- Strengthens the joint where a console's arm meets the plate on the end of a larger box. One sits above the arm and one below.
- Arm: 60 x 60 tube, wall 3, outer corners rounded to 6. Its axis is the datum, so its upper face lies at 30.
- End plate: 80 x 80 and 4 thick, welded to the box behind it. The box's upper wall lies from 36 to 40.
- The arm's own wall, from 27 to 30, meets the plate where nothing stands behind it.
- Bending moment at the plate: 217 N m, from a person leaning on the console.
- Arm, plate and box are of steel.
- 800 a year.

The thin end plate is the weak link: the arm pulls on it 6 mm inside the box's wall and would flex it. The ear has to carry that pull outwards.

It is a flat piece of S235, laser cut, 8 mm thick, lying on the arm with its end against the plate. It spans from 30 to 38 mm, so it overlaps the box's wall by 2 mm and leaves 2 mm of plate above it for the weld.

It is 64 mm wide, 2 mm more than the arm on each side. The arm's corners are rounded, so the side welds fill the grooves between them and the ear. Across the free end a fillet weld lies on the arm's flat face. Along the arm it is 24 mm long, with the two free corners rounded to 8 mm.

Two ears 68 mm apart share the moment, so the upper one pulls and the lower one pushes with 217 / 0.068 = 3.2 kN, or 6 N/mm² over its section.

The model, in OpenSCAD:

```openscad
// Hub ear. The end at x = 0 meets the plate; z = 0 is the middle of the thickness, 34 from the arm's axis.

$fn = 96;

hub_ear = [24, 64, 8];
corner_r = 8;

length = hub_ear[0];
w = hub_ear[1];
t = hub_ear[2];

// An outline whose two corners at the far end are rounded.
module outline() {
    hull() {
        translate([0, -w / 2])
            square([length - corner_r, w]);
        for (y = [-1, 1])
            translate([length - corner_r, y * (w / 2 - corner_r)])
                circle(corner_r);
    }
}

translate([0, 0, -t / 2])
    linear_extrude(t)
        outline();
```
